A three-phase transformer core has two yokes and three limbs. Design an outer limb, which carries one phase's coil.

The datum is the crossing of the limb's centre line with the lower yoke's.

- The upper yoke's centre line is 680 mm above.
- Limb and yoke meet at each end on a 45° plane through the crossing of their centre lines. The yokes will follow the limb's section, and their sheets are interleaved with the limb's at these joints.
- The coil's tube has a 171 mm round bore and slides over the limb before the upper yoke goes on.
- The coil works at 7.2 V a turn, 50 Hz. Peak flux density must stay at or below 1.7 T.
- Immersed in oil; idle losses matter all year round.
- 300 a year.

The bore is round but sheets are flat. A square stack that fits it, 120 x 120 mm, has 144 cm² and would need 2.35 T, which is beyond saturation. So the limb is stepped: five strip widths of 160, 145, 120, 90 and 50 mm, building up to total stacks of 57, 88, 120, 144 and 162 mm. Every corner lies within a 170 mm circle. The section is 205 cm². With 96% of it steel, 7.2 / (4.44 x 50 x 0.0205 x 0.96) gives 1.65 T.

Grain-oriented steel has low loss along its rolling direction, so the strips run lengthwise. Their ends are cut at 45°, where the flux turns into the yoke. Each strip is a trapezium: the widest is 840 mm long on its outer edge and 520 mm on its inner.

The strips are sheared to length from slit coil and stacked. Five widths need no punching tool.

The layers lie by turns 5 mm up and 5 mm down, so that each bridges the joint in its neighbours with a lap of 10 mm along the limb. If every strip ended on the same 45° plane, limb and yoke would only butt, and all the flux would have to cross the gap, which raises the idle current and loss. A layer is two sheets of 0.23 mm, which take 0.48 mm at 96% steel; the program draws it 0.5 mm thick. All strips of one width are alike. The limb reaches from 85 mm below the datum to 765 mm above it, so its outer corners stand 5 mm past the yokes. Turned half round about its length, it serves the other end of the core.

Asked of the yokes' designer: where a layer of this limb lies up, the lower yoke's layer slides 5 mm outward and the upper yoke's 5 mm inward; where it lies down, the reverse. Asked of the middle limb's designer: the tips of its strips lie 5 mm off the centre line, to opposite sides at the two ends, and every other layer is turned over.

The part in build123d (millimetres):

```python
"""Outer limb."""

from build123d import *

CORE_STEPS = ((160, 57), (145, 88), (120, 120), (90, 144), (50, 162))  # strip width, stack: 205 cm2 in a 170 circle, 1.65 T at 7.2 V a turn
YOKE_PITCH = 680
STAGGER, LAYER = 5, 0.5  # the layers lie so far up and down by turns; thickness of one, which is two sheets


def outline(points, radius=0):
    """A polygon that faces +z, its corners rounded if a radius is given."""
    clockwise = sum(a[0] * b[1] - b[0] * a[1] for a, b in zip(points, [*points[1:], points[0]])) < 0
    with BuildSketch() as sketch:
        Polygon(*(points[::-1] if clockwise else points), align=None)
        if radius:
            fillet(sketch.vertices(), radius)
    return sketch.sketch


def stacked(strip):
    """Adds the core's five packets; strip gives one sheet's corners (y, z) from half its width. All ends are mitred."""
    for width, stack in CORE_STEPS:
        extrude(Plane.YZ * outline(strip(width / 2)), stack / 2, both=True)


def stagger():
    """Cuts every other layer back at its foot and those between at their head, which leaves all strips of a width equally long."""
    reach, stack = CORE_STEPS[0][0], CORE_STEPS[-1][1]
    foot = [(-reach, STAGGER - reach), (reach, STAGGER - reach), (-reach, STAGGER + reach)]
    head = [(y, YOKE_PITCH - z) for y, z in foot]
    for first, beyond in ((0, foot), (LAYER, head)):
        trim = extrude(Plane.YZ * outline(beyond), LAYER, mode=Mode.PRIVATE)
        with Locations(*[(first + 2 * LAYER * k - stack / 2, 0, 0) for k in range(round(stack / LAYER / 2))]):
            add(trim, mode=Mode.SUBTRACT, clean=False)


with BuildPart() as limb:
    stacked(lambda w: [(w, -w - STAGGER), (w, YOKE_PITCH + w + STAGGER), (-w, YOKE_PITCH - w + STAGGER), (-w, w - STAGGER)])
    stagger()

result = limb.part
```
